An instrument's stainless cover (304, 1.2 mm) is locked shut by one M3 screw at each side. Please design what the screw catches inside the cover.

Measure x inward from the cover's end edge and y rearward from its inside front face. An 8 mm square post stands at x −0.5 to 7.5, y 2.3 to 10.3. The screw runs along x through the post at y 6.3. Driven home, its tip is at x 10; backed out to free the cover, at x 7. The cover then swings up, and the lug must pass the post.

People lift the instrument by its cover, so allow 30 N upward on one lug. No screw head or weld may show on the front beyond what polishing removes. 200 a year, half for each side.

The screw's tip moves between x 7 and 10, and the post ends at 7.5, so the catching leg has to lie in between. I put it at x 8.0 to 9.2: 0.5 clear of the post, with the screw 0.8 through it when locked and 1 short of it when free.

A bent strip of the cover's own 304 sheet welds to it without mixing metals. Its foot lies on the cover in front of the post and stops 0.5 short of the end edge. At 1.2 thick it leaves 1.1 to the post.

The strip is 12 high. Lifting with 30 N at 6.3 mm bends it edgewise: 189 N mm over 28.8 mm³ is under 7 MPa. The hole is 4 mm for the 3 mm screw, so it finds its way in. It is drilled after bending, because its edge is only 1.9 from the bend. The part is symmetrical about mid-height, so turned over it serves the other side.

CAD program (FreeCAD, mm):

```python
"""Cover lug. Its foot is welded inside the cover, in front of the post; its leg lies beside the post and takes the lock screw.

Here x runs outward, toward the cover's end edge, from the middle of the leg's thickness, which is 8.6 in from that edge;
y runs rearward from the cover's inside front face, and z up from mid-height.
"""

import FreeCAD as App
import Part
from FreeCAD import Vector

SHEET = 1.2
BEND_R = 1.2
WIDTH = 160
CORNER_R = 3
INNER_X = WIDTH / 2 + 0.5                   # outer faces of the posts, from the cover's middle
POST_Y = 7.5                                # from the cover's outside front face
POST_W = 8                                  # square bar
LUG_H, LUG_GAP, LUG_HOLE = 12, 0.5, 4       # the two front side screws run on through the posts into lugs in the cover
LUG_X = INNER_X - POST_W - LUG_GAP - SHEET / 2


def upright_edge(shape, x, y):
    """The edge along z at x, y."""
    return [e for e in shape.Edges
            if all(abs(v.X - x) < 1e-4 and abs(v.Y - y) < 1e-4 for v in e.Vertexes)]


foot_end = WIDTH / 2 - LUG_GAP - LUG_X
leg_end = POST_Y + POST_W / 2 - SHEET
half = SHEET / 2
section = Part.makePolygon([Vector(x, y, -LUG_H / 2) for x, y in [
    (-half, 0), (foot_end, 0), (foot_end, SHEET), (half, SHEET), (half, leg_end), (-half, leg_end), (-half, 0)]])
lug = Part.Face(section).extrude(Vector(0, 0, LUG_H))

# the bend, inside and outside
lug = lug.makeFillet(BEND_R, upright_edge(lug, half, SHEET))
lug = lug.makeFillet(BEND_R + SHEET, upright_edge(lug, -half, 0))

# the leg's free corners
corners = [e for e in lug.Edges
           if abs(e.CenterOfMass.x) < 1e-4
           and abs(e.CenterOfMass.y - leg_end) < 1e-4
           and abs(abs(e.CenterOfMass.z) - LUG_H / 2) < 1e-4]
lug = lug.makeFillet(CORNER_R, corners)

hole = Part.makeCylinder(LUG_HOLE / 2, 2 * SHEET, Vector(-SHEET, POST_Y - SHEET, 0), Vector(1, 0, 0))
lug = lug.cut(hole)

result = lug
Part.show(result)
```
